- A hydraulic ram swings on a fixed cross bar, 25 mm in diameter. This part keeps the ram's eye in its place along the bar.
- Measured from the boat's centre line along the bar: the bar's port flange has its face at +67.5 mm, and the ram's eye, 42 mm across, has its near face at −24 mm.
- Four M5 button screws hold the flange. Their heads, 9.5 mm across and 2.75 mm high, stand on its face on a 42 mm circle. Two dowels, flush with the face, keep flange and bar in place when the screws are out.
- The eye must stay free to turn. It pushes sideways only by its own weight when the boat heels, a few tens of newtons.
- To change the ram, a fitter must take this part off by hand while the bar is still in place between its flanges.
- The place is open to the sea, and the bar is stainless steel.
- One a boat, 20 a year.

A closed tube would do the spacing, but it could only come off over the end of the bar, and the bar is still held. So the sleeve is open along one side and springs on.

The port flange's four screws must come out first. In its place the sleeve clears their heads by 0.75 mm all round, but neighbouring heads leave only 20 mm between them, and the sleeve, 31 mm wide, can't pass sideways. With the screws out the dowels still hold the bar, and the sleeve comes off.

It is turned in acetal, which is springy, takes up little water and doesn't corrode against stainless steel. The bore is 24.9 mm, so it grips the 25 mm bar lightly. The outside is 31 mm, enough to bear on the ram's eye.

The slot is 21 mm wide. Going over the bar it has to open by 4 mm, which strains the 3 mm wall by about 1 per cent, well within what acetal springs back from.

The gap is 67.5 + 24 = 91.5 mm. The sleeve is 91.1 mm long, so 0.4 mm of play leaves the eye free to turn.

The model, in CadQuery:

```python
"""Long ram sleeve. z = 0 is its end at the port flange, 67.5 mm to port of the boat's centre line; z runs along the bar to the ram's eye."""

import cadquery as cq

TROUGH = 80
CHEEK = 6
CHEEK_IN = TROUGH - CHEEK
LUG = 6.5
ANCHOR_D = 25
FOLD_RAM_Y = -36
SLEEVE_MOUTH = 21
SLEEVE_GRIP = 0.1
RAM_EYE = 24


def sleeve(shaft, length, play, edge=0.5):
    """A sleeve about z, with a chamfer on every outer corner and at both mouths."""
    return (
        cq.Workplane("XY")
        .circle((shaft + 6) / 2)
        .circle((shaft + play) / 2)
        .extrude(length)
        .edges("%CIRCLE")
        .chamfer(edge)
    )


length = CHEEK_IN - LUG - FOLD_RAM_Y - RAM_EYE / 2 - 0.4

ring = sleeve(ANCHOR_D, length, -SLEEVE_GRIP)
mouth = cq.Workplane("XY").box(SLEEVE_MOUTH, ANCHOR_D, length, centered=(True, False, False))
clip = ring.cut(mouth)

result = clip
```
